This part carries the left drive wheel of an indoor robot and lets it follow the floor, swinging 6 degrees each way. Datum: the wheel's axis at the gearhead's face. The gearhead, 52 mm in diameter, lies inboard, with a 32 mm pilot and four M5 threads on a 45 mm circle, at 45 degrees; the wheel's hub begins 6 mm outboard and the tyre's middle is at 24. The pivot is 85 mm ahead, level with the axis: a chassis block 40 mm wide and 25 deep, centred 21.2 inboard, holds a turning sleeve that runs from the datum face 42.4 inboard and ends in a head 15.95 in diameter and 9 long, with an M8 bolt through it. A spring and its end stop, 50 behind and 24 inboard, press down with up to 110 N on a seat 5.5 below the axis; the seat's spigot is 18 across and 4 long. The chassis is 39.5 above. The tyre takes up to 175 N, with 138 N of thrust. 200 a year.

The arm must hold the wheel square while its pivot stays free, so I make it a fork round the block, with a tail under the spring. One blank of 4 mm S235 steel, laser-cut and bent three times, gives all of it but two close bores; 4 mm suits the spigot and leaves 2 mm to the hub.

Bent forks vary in width. The inside is 45 mm, and only the long cheek is clamped, through an 8.2 mm hole. The short cheek has a 16 mm hole that slides on the sleeve's head, so it may lie 2 mm off either way. That hole has only 0.05 mm of play, which laser and press brake don't hold. So it is cut at 14 mm and bored to 16 after bending, with the long cheek clamped flat, in line with the 8.2 mm hole; the gearhead's 32 mm hole is cut small too, and bored in the same clamping.

The long cheek is 52 mm high round the gearhead and narrows to 28 at the pivot. At full upward swing its top edge still clears the chassis by about 2 mm. The tail is 36 mm wide: 110 N at 24 mm from the cheek, over 96 mm³, is about 28 MPa. Zinc plating protects it from mopped floors.

CAD program (FreeCAD, mm):

```python
"""Left drive arm. A fork round the pivot block. Its long cheek carries the gearmotor, and the tail that the spring presses down.

The origin lies on the floor in the robot's middle; x points outboard, y behind and z up. The brief's datum is at (176, -20, 62.5).
"""

import math
import FreeCAD as App
import Part
from FreeCAD import Vector

TRACK = 400
WHEEL = 125
AXLE_Y = -20
AXLE_Z = WHEEL / 2
PLATE = 4
GEARHEAD_X = 176
PILOT = 32
GEARHEAD_PCD = 45
PIVOT_Y = -105
NOSE = (17, 14)
LOBE = 26
FORK, FORK_HOLE = 45, 16  # the arm's inside width is left as bent: its short cheek slides on the sleeve's head, and may lie 2 off either way
SPRING_X, SPRING_Y, TAIL_Z, TAIL_WIDTH = 152, 30, 53, 36  # the arm's tail carries the spring
SEAT_HOLE = 18
FIT_LOOSE = 8.2
CLEAR = {3: 3.4, 4: 4.5, 5: 5.5, 6: 6.6, 8: 9}  # ISO 273, medium


def sin(angle):
    return math.sin(math.radians(angle))


OUT, UP = Vector(1, 0, 0), Vector(0, 0, 1)
AHEAD = Vector(0, -1, 0)


def square(pitch, other=None):
    return [(x * pitch / 2, y * (other or pitch) / 2) for x in (-1, 1) for y in (-1, 1)]


GEARHEAD_HOLES = square(GEARHEAD_PCD * sin(45))


def holes(diameter, direction, *places, depth=10):
    """Drills for holes at these places, along this direction and through on both sides."""
    return [Part.makeCylinder(diameter / 2, depth, place - direction * (depth / 2), direction) for place in places]


def rounded(corners):
    """The face inside these corners, each a point and its radius; a radius of 0 leaves the corner sharp."""
    runs = []
    for i, (point, radius) in enumerate(corners):
        if not radius:
            runs.append((point, point, []))
            continue
        back = (corners[i - 1][0] - point).normalize()
        on = (corners[(i + 1) % len(corners)][0] - point).normalize()
        half = back.getAngle(on) / 2
        setback = radius / math.tan(half)
        start, stop = point + back * setback, point + on * setback
        middle = point + (back + on).normalize() * (radius / math.sin(half) - radius)
        runs.append((start, stop, [Part.Arc(start, middle, stop).toShape()]))
    edges = []
    for i, (start, stop, bend) in enumerate(runs):
        edges.append(Part.LineSegment(runs[i - 1][1], start).toShape())
        edges += bend
    return Part.Face(Part.Wire(edges))


def folded(thickness, *corners):
    """The section of a bent sheet along this middle line, with an inside radius of one thickness. Its bends are square and all turn the same way."""
    ways = [(b - a).normalize() for a, b in zip(corners, corners[1:])]
    normal = ways[0].cross(ways[1])
    sides = [normal.cross(way) * (thickness / 2) for way in ways]
    shifts = [sides[0]] + [a + b for a, b in zip(sides, sides[1:])] + [sides[-1]]
    bends = [0] + [1] * (len(corners) - 2) + [0]
    inside = [(c + s, b * thickness) for c, s, b in zip(corners, shifts, bends)]
    outside = [(c - s, b * 2 * thickness) for c, s, b in zip(corners, shifts, bends)]
    return rounded(outside + inside[::-1])


cheek, inner, web = GEARHEAD_X + PLATE / 2, GEARHEAD_X - FORK - PLATE / 2, PIVOT_Y - NOSE[0] - PLATE / 2
end, tail, root = SPRING_Y + TAIL_WIDTH / 2, TAIL_Z + PLATE / 2, TAIL_Z + 2.5 * PLATE

bottom = AXLE_Z - LOBE
fork = folded(
    PLATE,
    Vector(inner, PIVOT_Y + NOSE[1], bottom),
    Vector(inner, web, bottom),
    Vector(cheek, web, bottom),
    Vector(cheek, end, bottom),
).extrude(UP * (2 * LOBE))

upper, lower = (
    [
        (Vector(0, web - PLATE, AXLE_Z + s * NOSE[1]), 0),
        (Vector(0, PIVOT_Y + NOSE[0], AXLE_Z + s * NOSE[1]), 0),
        (Vector(0, AXLE_Y - LOBE, AXLE_Z + s * LOBE), 0),
        (Vector(0, AXLE_Y + LOBE, AXLE_Z + s * LOBE), PLATE),
    ]
    for s in (1, -1)
)
outline = rounded(
    lower
    + [
        (Vector(0, AXLE_Y + LOBE, root), PLATE),
        (Vector(0, end, root), 0),
        (Vector(0, end, root + 3 * PLATE), 0),
    ]
    + upper[::-1]
)
arm = fork.common(outline.extrude(OUT * TRACK))

seat = folded(
    PLATE,
    Vector(cheek, end, root + 1),
    Vector(cheek, end, tail),
    Vector(SPRING_X - TAIL_WIDTH / 2, end, tail),
).extrude(AHEAD * TAIL_WIDTH)
arm = arm.fuse(seat).removeSplitter()

drills = holes(PILOT, OUT, Vector(cheek, AXLE_Y, AXLE_Z))
drills += holes(CLEAR[5], OUT, *(Vector(cheek, AXLE_Y + y, AXLE_Z - x) for x, y in GEARHEAD_HOLES))
drills += holes(FIT_LOOSE, OUT, Vector(cheek, PIVOT_Y, AXLE_Z))
drills += holes(SEAT_HOLE, UP, Vector(SPRING_X, SPRING_Y, tail))
for drill in drills:
    arm = arm.cut(drill)

# the fork's hole, countersunk at 90 degrees from the short cheek's outside
mouth, sink = Vector(inner - PLATE / 2, PIVOT_Y, AXLE_Z), FORK_HOLE / 2 + 0.5
arm = arm.cut(Part.makeCylinder(FORK_HOLE / 2, 2 * PLATE, mouth, OUT))
arm = arm.cut(Part.makeCone(sink, 0, sink, mouth, OUT))

result = arm.removeSplitter()
Part.show(result)
```
